The air chamber of a polishing head is closed by a rubber diaphragm. Design the ring that holds the diaphragm's inner rim under the plastic housing and also stops the base when vacuum lifts it.

Depths are from the housing's flat underside.
- Housing: 149 mm outside, flat from 106 to 137 mm in diameter, then stepped up 1.2 mm for the 1.5 mm rubber. The rubber's bead lies in a groove on 137 mm diameter. Beyond the housing's edge the rubber turns upward. Under vacuum its fold turns down instead, past the ring and into a gutter 3.5 mm deep round the base's floor.
- Twelve M4 threaded inserts on a 122 mm circle, the first at 15°.
- Three 8 mm drive pins from the base pass into 10 mm sockets of the housing on a 120 mm circle, the first at 0°. They must bear only there.
- Air tubes need the space inside 106 mm diameter.
- The base's floor, flat out to 134 mm diameter, must stop at 4 mm. Vacuum of 40 kPa lifts it with up to 775 N.
- Air enters inside the ring and must reach the diaphragm even at this stop.
- Dry air, 60 °C. We need 400 a year.

One flat ring can do both jobs: its upper face pinches the rubber, and its lower face meets the base. It is 4 mm thick, as the stop asks, and runs from 106 to 149 mm in diameter. The upper face lies metal to plastic on the housing, so the step alone sets the rubber's squeeze, from 1.5 to 1.2 mm. The outer edge on that side has a 1 mm radius, where the rubber leaves the clamp. The lower outer edge has a 1 mm radius too, because vacuum presses the turned-down fold round it, and a sharp corner would wear the rubber through.

The screws are countersunk, because heads standing proud would meet the base first. Twelve of them sit 32 mm apart, which keeps a thin ring tight on the rubber between them.

The drive pins pass through 10.5 mm holes. These are wider than the sockets, so the pins bear in the housing and not on this ring's edges.

Lying flat on the base, the ring would shut the air off from the diaphragm. Two slots, 8 mm wide and 1 mm deep, keep a way open. They end on 140 mm diameter, 3 mm past the edge of the floor, so the air comes out into the gutter and the rounded outer edge stays whole for the rubber.

The ring is turned from 6061, drilled, milled and anodised. The 775 N spread over some 4,000 mm² is only 0.19 MPa.

The model, in FreeCAD:

```python
"""Inner clamp, drawn upside down: z = 0 is its upper face, on the housing's underside, and z is the depth below it."""

import math

import FreeCAD as App
import Part
from FreeCAD import Vector


def polar(r, angle):
    return (r * math.cos(math.radians(angle)), r * math.sin(math.radians(angle)))


def circle(r, n, start=0):
    return [polar(r, start + 360 * k / n) for k in range(n)]


CLEAR = {3: 3.4, 4: 4.5, 5: 5.5}
SINK = {3: 6.8, 4: 9}
INNER_T = 4
HOUSING_R = 74.5
HOLLOW_R = 53
INNER_SCREWS = circle(61, 12, 15)
TORQUE_PINS = circle(60, 3)
SOCKET_PASS = 10.5
VENT_W, VENT_DEPTH = 8, 1  # air passes under the inner clamp when it is down
VENT_END_R, VENT_CORNER = 70, 3  # the slots end over the base's gutter, short of the rounded outer edge


def holes(points, d, z, depth):
    """Holes upward from height z."""
    return [Part.makeCylinder(d / 2, depth, Vector(*p, z)) for p in points]


def countersunk(points, size, z):
    """Screw holes from z = 0 up to a 90 degree countersink at height z."""
    r, sink_r = CLEAR[size] / 2, SINK[size] / 2
    sink_depth = sink_r - r
    sinks = [Part.makeCone(r, sink_r, sink_depth, Vector(*p, z - sink_depth)) for p in points]
    return holes(points, CLEAR[size], 0, z) + sinks


# Clamps the rolling diaphragm to the housing, and stops the base's lift
clamp = Part.makeCylinder(HOUSING_R, INNER_T)
outer_edges = [e for e in clamp.Edges if not 0.1 < e.CenterOfMass.z < INNER_T - 0.1]
clamp = clamp.makeFillet(1, outer_edges)  # the rubber bends round both
clamp = clamp.cut(Part.makeCylinder(HOLLOW_R, INNER_T))
clamp = clamp.cut(countersunk(INNER_SCREWS, 4, INNER_T))
clamp = clamp.cut(holes(TORQUE_PINS, SOCKET_PASS, 0, INNER_T))
vent = Part.makeBox(
    VENT_W, 2 * VENT_END_R, 2 * VENT_DEPTH,
    Vector(-VENT_W / 2, -VENT_END_R, INNER_T - VENT_DEPTH),
)
upright_edges = [e for e in vent.Edges if e.Length < VENT_W - 0.1]
vent = vent.makeFillet(VENT_CORNER, upright_edges)
clamp = clamp.cut(vent)

result = clamp
Part.show(result)
```
